Design the swing arm that houses the gears of a floor robot's left drive wheel. x runs from pivot to axle, y up, z outward from the motor's face.

- Motor: 24.4 mm can toward −z, 6.4 mm boss, M3 holes at y ±8.5.
- Steel pins 2 x 16 mm at x 14 and 32, feet at z −2.4. Bronze bush 11 x 6 mm at x 53, z −5 to 1.
- Gears at x 14, 32 and 53, radii 11.3, 14.8 and 17.2 mm, between z 2.15 and 11.8.
- Flat cover at z 12.5, with screw holes at (−11.2, 0) and (41, ±16.2). It carries the outer pivot.
- Inner pivot: a fixed 28.8 mm bearing at z −21 to −23.
- A 15 N spring hooks on at (−2.3, 23.9), z 6.5. A washer at z 9.8 and a 2.2 mm tapping screw keep it on.
- The wheel's hollow side faces the arm: spokes at z −6, hub at −5.3.
- Wheel load 16 N at z −10.5; peak torque 0.7 N·m.
- Dust and grease; 400,000 a year.

One moulding can be gearbox, arm, motor mount and pivot, which keeps all shaft centres in a single tool. ABS is stiff enough at these loads and holds its size. Ester oils crack it under lasting stress, so the gears need a PAO or silicone grease that its maker clears for ABS.

The tub follows the gears: 15.2 mm radius at the pivot, 20.2 mm at the axle. With a wall of nominally 1.8 mm, the largest gear keeps about 0.9 mm to the wall.

The motor sits in a sleeve 24 mm long. Its outside, 28.2 mm at the end, turns in the fixed bearing, so the pivot needs no shaft. The motor's boss centres it in a 6.45 mm hole.

Blind bosses hold the pins. They end at z −3.6, which leaves 2.4 mm to the wheel's spokes. The bush is pressed into a 10.92 mm seat.

The spring pulls on a peg of 4.35 mm, 3.5 mm above a horn 3 mm thick. Bending is 15 x 3.5 = 53 N·mm, about 6 MPa. A sharp foot would more than double the stress there, and the peg might crack in time. So the foot has a cove of 1 mm, which keeps the peak to about 8 MPa, low enough for a load that never goes away.

All walls and holes run along z, so the mould needs no slides.

CAD program (CadQuery, mm):

```python
"""Left gear case."""

import math
import cadquery as cq

WALL = 2.0
THIN = 1.8
DRAFT = 0.5
COVE = 1.0
SMALL_BOSS = 4.6
SMALL_PILOT = 1.75
PIN_D = 2.0
PIN_FOOT = -2.4
WHEEL_R = 33.0
STAGES = ((0.5, 12, 44), (0.6, 12, 48), (0.7, 12, 48))
GEAR_AT = [sum(m * (a + b) / 2 for m, a, b in STAGES[:k]) for k in range(4)]
ARM_L = GEAR_AT[3]
ARM_DEPTH = 12.5
NOSE_R = 15.2
TAIL_R = 20.2
PIVOT_Z = 38.0
ARM_TILT = math.degrees(math.asin((PIVOT_Z - WHEEL_R) / ARM_L))
SLEEVE_R = 14.3
SLEEVE_L = 24.0
HORN_L = 24.0
HORN_W = 9.0
HOOK_PEG = 4.4
ARM_SCREWS = [(-11.2, 0), (41, 16.2), (41, -16.2)]
MOTOR_D = 24.4
MOTOR_BOSS = 6.4
MOTOR_HOLES = 8.5
SIDES = (1, -1)  # above and below the pivot


def post(x, y, z0, z1, d, draft=DRAFT):
    """A boss or cored hole from z0 to z1, where it is d across."""
    length = abs(z1 - z0)
    foot_r = d / 2 + length * math.tan(math.radians(draft))
    return cq.Workplane(obj=cq.Solid.makeCone(foot_r, d / 2, length, cq.Vector(x, y, z0), cq.Vector(0, 0, z1 - z0)))


def foot(x, y, z, r):
    """Selects the edges at height z that lie within r of a boss's centre."""
    return cq.selectors.BoxSelector((x - r, y - r, z - 0.1), (x + r, y + r, z + 0.1), boundingbox=True)


def arm_face(z, inset=0.0):
    """Two circles and the tangents between them."""
    nose, tail = NOSE_R - inset, TAIL_R - inset
    c = (nose - tail) / ARM_L
    s = math.sqrt(1 - c * c)
    return (
        cq.Workplane("XY", origin=(0, 0, z))
        .moveTo(nose * c, nose * s)
        .threePointArc((-nose, 0), (nose * c, -nose * s))
        .lineTo(ARM_L + tail * c, -tail * s)
        .threePointArc((ARM_L + tail, 0), (ARM_L + tail * c, tail * s))
        .close()
    )


tip_x = -HORN_L * math.sin(math.radians(ARM_TILT))
tip_y = HORN_L * math.cos(math.radians(ARM_TILT))

# Arm and horn
horn = (
    cq.Workplane("XY")
    .center(tip_x / 2, tip_y / 2)
    .slot2D(HORN_L + HORN_W, HORN_W, 90 + ARM_TILT)
    .extrude(3)
)
case = arm_face(0).extrude(ARM_DEPTH, taper=1).union(horn)

# Hook peg, motor sleeve and output boss, each with a cove round its foot
case = (
    case.union(post(tip_x, tip_y, 3, 9.8, HOOK_PEG - 0.05))
    .edges(foot(tip_x, tip_y, 3, 3))
    .fillet(COVE)
)
case = (
    case.union(post(0, 0, 0, -SLEEVE_L, 2 * SLEEVE_R - 0.4, 0.6))
    .edges(foot(0, 0, 0, 15))
    .fillet(0.7 * COVE)
)
case = (
    case.union(post(ARM_L, 0, 0, -5, 14.4))
    .edges(foot(ARM_L, 0, 0, 9))
    .fillet(COVE)
)
for x in GEAR_AT[1:3]:
    case = case.union(post(x, 0, 0, PIN_FOOT - 1.2, 5))

# Gear room
room = arm_face(ARM_DEPTH, THIN).extrude(WALL - ARM_DEPTH, taper=1).faces("<Z").edges().fillet(THIN / 2)
case = case.cut(room)

# Screw bosses, the front one tied to the nose
for x, y in ARM_SCREWS:
    case = case.union(post(x, y, WALL - 1, ARM_DEPTH, SMALL_BOSS))
tie_x0, tie_x1 = 1 - NOSE_R, ARM_SCREWS[0][0]
case = case.union(
    cq.Workplane("XY", origin=((tie_x0 + tie_x1) / 2, 0, WALL - 1))
    .rect(tie_x1 - tie_x0, 4)
    .extrude(ARM_DEPTH - WALL + 1, taper=DRAFT)
)

# Motor seat
case = (
    case.cut(post(0, 0, -SLEEVE_L, 0, MOTOR_D + 0.2))
    .cut(cq.Workplane("XY").circle((MOTOR_BOSS + 0.05) / 2).extrude(WALL))
    .cut(cq.Workplane("XY").pushPoints([(0, s * MOTOR_HOLES) for s in SIDES]).circle(3.3 / 2).extrude(WALL))
)

# Gear pins and output bearing
for x in GEAR_AT[1:3]:
    case = case.cut(post(x, 0, WALL, PIN_FOOT, PIN_D))
case = case.cut(post(ARM_L, 0, -5, 1, 10.92)).cut(
    cq.Workplane("XY", origin=(ARM_L, 0, 1)).circle(8.6 / 2).extrude(WALL - 1)
)

# Screw pilots
for x, y in ARM_SCREWS:
    case = case.cut(post(x, y, ARM_DEPTH, WALL, SMALL_PILOT - 0.1))
case = case.cut(post(tip_x, tip_y, 9.8, 1.5, SMALL_PILOT - 0.05))

result = case
```
